In a walking toy robot with passive legs, this lever makes one leg go back as the other goes forward. It turns on an upright 6 mm post of glass-filled nylon; taking the post's axis and the lever's mid-height as datum, its seat is 2.65 mm below, a floor is 5 mm above, frame uprights stand 9 mm ahead and 14 mm behind, each rising from the seat in a 1.2 mm fillet, and 31.5 mm to each side a 4 mm thick leg bar offers a window 7.12 mm wide and 7.4 mm high, which moves 3.7 mm fore and aft and tilts 10° each way. When a child presses on the robot and pushes it, each window loads the lever with 112 N in the same direction; 200,000 are needed a year, running dry or lightly greased indoors.

Both ends slide and tilt in their windows while loaded, so the material is acetal, which runs well on nylon, moulded in one piece. The glass fibres in the post and the bars can abrade it, so the post and both windows need a light grease at assembly.

Each end is a 7 mm ball flattened to the lever's 5 mm thickness. That leaves 0.12 mm of play in the window and lets the bar tilt without jamming.

The arm tapers from 15 mm at the pivot to 5.4 mm near the ball, which keeps the bending stress nearly even. At 18 mm out it is 112 N × 13.5 mm / 75 mm³ = 20 MPa.

Pockets 1.4 mm deep in both faces leave a 2.2 mm web, so the broad part of the arm does not cool as one thick lump.

The hub rises to 4.8 mm above mid-height. This gives 7.3 mm of bearing on the post and leaves 0.2 mm under the floor, so the lever cannot climb off.

Beside the post the arm is cut flat, 7.5 mm from the axis. If its edges ran on to a point, that would lie 8.5 mm from the axis, where the front upright's fillet stands 0.225 mm above the seat and the lever only 0.15 mm, so they would overlap by 0.075 mm. The upright is 3 mm thick, and at the ends of the lever's swing the part of the flat in line with it comes at most 7.7 mm ahead of the axis. The fillet begins 7.8 mm ahead, so the lever clears it even when it lies on the seat. The back is cut alike, so that the lever fits either way round. The stress beside the post is 112 N × 31.5 mm / 175 mm³ = 20 MPa, no more than in the arm.

The model, in CadQuery:

```python
"""Rocker. Keeps the legs opposed: each ball lies in the window of a leg bar."""

import cadquery as cq

DRAFT = 1  # degrees
PLAY = 0.2
PIVOT_PLAY = 0.12
LEG_X = 41
LINK_X = -9.5
ROCKER_Z = 171
ROCKER_THICK = 5
ROCKER_TIP = 7
ROCKER_POST = 6
WAIST_Z = 176


def both_ways(points):
    """A whole outline from its half on the plus side."""
    return [*points, *((-x, y) for x, y in points[::-1])]


reach, face = LEG_X + LINK_X, ROCKER_THICK / 2

# Flat beside the post, to clear the fillet of the frame's front upright
outline = both_ways([(4.9, -7.5), (reach - 3, -2.7), (reach, -2.7), (reach, 2.7), (reach - 3, 2.7), (4.9, 7.5)])
bar = cq.Workplane("XY").polyline(outline).close().extrude(face, both=True)

balls = (
    cq.Workplane("XY")
    .pushPoints([(reach, 0), (-reach, 0)])
    .sphere(ROCKER_TIP / 2)
    .intersect(cq.Workplane("XY").box(2 * (reach + 2), 10, ROCKER_THICK))
)

pocket = (
    cq.Sketch()
    .polygon([(5.6, -4.6), (18, -2), (18, 2), (5.6, 4.6), (5.6, -4.6)])
    .vertices()
    .fillet(0.8)
)
pockets = (
    cq.Workplane("XY", origin=(0, 0, -face))
    .placeSketch(pocket)
    .extrude(face - 1.1, taper=DRAFT)
    .mirror("YZ", union=True)
    .mirror("XY", union=True)
)

post = cq.Workplane("XY").circle((ROCKER_POST + 3.8) / 2).extrude(WAIST_Z - ROCKER_Z - PLAY, taper=DRAFT)

result = (
    bar.union(balls)
    .cut(pockets)
    .union(post)
    .faces(">Z")
    .workplane(origin=(0, 0, 0))
    .hole(ROCKER_POST + PIVOT_PLAY)
)
```
